The latch of an inward-opening gate snaps behind a keeper on the post. Datum: the latch's axis at the lock's front face, with x outward.
- It slides in a window 19.7 mm wide and 18.7 mm high, on a bed 9.2 mm below the axis, whose front edge is at x = -1.5.
- A 5 mm rod pulls it from behind. Its end lies at x = 0.5 when the latch is out, and a 2 mm cross pin can join the two.
- The latch is out by 13 mm at rest and moves in 12.5 mm, against a spring of 5 to 11 N.
- The gap to the post is 3 to 5 mm. The keeper must drive the latch in with 50 N at most, then be held by at least 6 mm of it.
- 1000 N on the holding face at the widest gap.
- Rain, dust and little grease; about 300,000 strokes.
- 60,000 a year.

Rain and rare greasing call for a metal that slides on steel and does not rust, so the latch is brass. It is mitre-sawn from drawn bar, 19 x 18 mm, and only the bevel and holes are machined. The section fills the window with 0.35 mm of play. The 1000 N, 6.5 mm in front of the bed, bends it to about 6.3 MPa.

The bevel covers 12 of the 13 mm that stand out, so it meets the keeper at any gap from 3 to 5 mm. It is hollowed to a 60 mm radius and stands at 45 degrees at the tip, where the spring is strongest; a deeper hollow would make the tip shallower and harder to drive. A 1 mm land keeps the tip from being sharp. The holding face is flat to the end and gives 8 mm of hold at the widest gap.

At the rear, a 5.1 mm socket, 7.8 mm deep, takes the rod, with a 2 mm cross hole.

The part in CadQuery (millimetres):

```python
"""Latch. x = 0 is its rear, 7 mm behind the lock's front face when the latch is out."""

from math import radians, tan
import cadquery as cq

SLIP = 0.1
DRILL_POINT = 118
CASE_L = 100
END_X = CASE_L / 2
LATCH_W = 19
LATCH_H = 18
LATCH_EDGE = 0.5
LATCH_OUT = 13
LATCH_LAND = 1
BEVEL_L, BEVEL_R = 12, 60
LATCH_X = 43
SOCKET = 7.5
PIN_AT = 3.5
CROSS_PIN_D = 2
ROD_D = 5
LATCH_L = END_X + LATCH_OUT - LATCH_X
BEVEL = [(LATCH_L, LATCH_H / 2 - LATCH_LAND), (LATCH_L - BEVEL_L, -LATCH_H / 2)]
SOCKET_D = ROD_D + SLIP
SOCKET_DEPTH = SOCKET + 0.3


def drilled(d, depth):
    """The room that a twist drill leaves beyond x = 0."""
    return (
        cq.Workplane("XY")
        .polyline([(0, 0), (0, d / 2), (depth, d / 2), (depth + d / 2 / tan(radians(DRILL_POINT / 2)), 0)])
        .close()
        .revolve(360, (0, 0, 0), (1, 0, 0))
    )


bevel = (
    cq.Workplane("XZ")
    .moveTo(*BEVEL[0])
    .radiusArc(BEVEL[1], -BEVEL_R)
    .lineTo(LATCH_L, -LATCH_H / 2)
    .close()
    .extrude(LATCH_W, both=True)
)
cross_pin = cq.Workplane("XY").center(PIN_AT, 0).circle(CROSS_PIN_D / 2).extrude(LATCH_H, both=True)

latch = (
    cq.Workplane("XY")
    .box(LATCH_L, LATCH_W, LATCH_H, centered=(False, True, True))
    .edges("|X")
    .fillet(LATCH_EDGE)  # its rounded edges keep clear of the window's corners
    .cut(bevel)
    .cut(drilled(SOCKET_D, SOCKET_DEPTH))
    .cut(cross_pin)
)

result = latch
```
